Two of these form a double crank that squeezes a pair of compression springs each time a switch is turned, one on either side of the springs' flat guides. The crank turns with an 8 mm square spindle, and 4 mm pins through the guides lie 11 mm from its axis, opposite each other and in line with two corners of the square. Each spring presses on its pin with up to 725 N; its coil, 16 mm across, begins 5.5 mm from the pin's centre and overlaps the crank sideways. Both pieces and the 2.5 mm guides share 8 mm of length along the spindle. Play on the square should be small, as it adds to the handle's lost motion. The yearly need is 40,000.

The piece is flat and lightly loaded, so it is stamped from 2.5 mm S355 and zinc-plated. Two cheeks and a guide take 7.5 of the 8 mm. Each pin hole carries half a spring's force: 363 / (4.1 x 2.5) = 35 MPa.

The outline is a slot with a round middle of 8.5 mm radius. The ends have a radius of 4.6 mm, which stays 0.9 mm clear of the spring's coil and leaves 2.5 mm of steel round the 4.1 mm holes. Fillets of 2 mm join ends and middle.

The square stands with two corners toward the pins, and 3.4 mm remains between a corner and a hole. It is pierced undersize and broached to 8.18 mm: a pierced edge is partly torn and would bear on only part of the thickness, while a broached one bears across it and keeps the play small.

CAD program (build123d, mm):

```python
"""Cheek. One side of the spring crank; the pins lie across the corners of the spindle."""

from build123d import *

SHAFT_SQUARE = 8
SHAFT_CORNER = 0.5
PIN_D = 4
TOGGLE_R = 11
TOGGLE_T = 2.5
CHEEK_R = 8.5
CHEEK_EYE = 4.6
CHEEK_SQUARE = SHAFT_SQUARE + 0.18
square = CHEEK_SQUARE

with BuildPart() as cheek:
    with BuildSketch():
        SlotCenterToCenter(2 * TOGGLE_R, 2 * CHEEK_EYE)
        Circle(CHEEK_R)
        fillet(vertices().filter_by(lambda v: 1 < abs(v.X) < CHEEK_R and abs(v.Y) > 1), 2)
        RectangleRounded(square, square, SHAFT_CORNER, rotation=45, mode=Mode.SUBTRACT)
        with GridLocations(2 * TOGGLE_R, 1, 2, 1):
            Circle(PIN_D / 2 + 0.05, mode=Mode.SUBTRACT)
    extrude(amount=TOGGLE_T)

result = cheek.part
```
